- A sliding shoe that passes a spring's force to two parallel ceramic rods in a moving carriage.
- Rods: 1.2 mm in diameter, axes 2.8 mm apart, moving ±4 mm lengthwise under the shoe. They are exposed over a window 13.4 mm long.
- Above: a fixed set screw with a 0.8 mm cup presses on a 1 mm silicon nitride ball, midway between the rods. The ball's top is 1.16 mm above the rods' tops.
- Nothing else holds the shoe sideways; it must settle flat on both rods.
- Force: 16 N warm and 18 N cold; allow 25 N for a stiffer mount.
- Sliding friction coefficient near 0.1, without grease, in vacuum, from 1.4 K to 400 K (127 °C). Non-magnetic.
- Quantity: 300 a year.

The shoe is a beam between two rods, loaded in the middle, so its core is metal: aluminium 6061-T6, hard anodised. Only the underside needs low friction, and it gets a thin resin-bound PTFE layer.

A round disc can be turned and works at any angle. At 4.4 mm in diameter it overhangs both rods, and at the end of travel it reaches 6.2 mm from the window's middle, inside the 6.7 mm available.

The ball sits in a 90° seat, 1.7 mm wide at the top, over a 0.5 mm through hole. This puts its top at the required height on a 0.8 mm disc and lets the disc tilt until it lies flat. At 25 N the bending moment is 12.5 × 1.4 = 17.5 N mm. Across the section weakened by the seat that is about 46 MPa, and perhaps four times as much at the hole's edge, against a yield of 276 MPa.

The model, in build123d:

```python
"""Preload plate. Slides on both rails with its PTFE-coated underside; the ball in its seat lets it lie flat."""

from build123d import *

PRELOAD_D, PRELOAD_T = 4.4, 0.8
PIVOT_SEAT_D = 1.7
PIVOT_HOLE = 0.5
ON_FLOOR = (Align.CENTER, Align.CENTER, Align.MIN)

with BuildPart() as plate:
    Cylinder(PRELOAD_D / 2, PRELOAD_T, align=ON_FLOOR)
    with Locations((0, 0, PRELOAD_T)):
        CounterSinkHole(PIVOT_HOLE / 2, PIVOT_SEAT_D / 2, counter_sink_angle=90)

result = plate.part
```
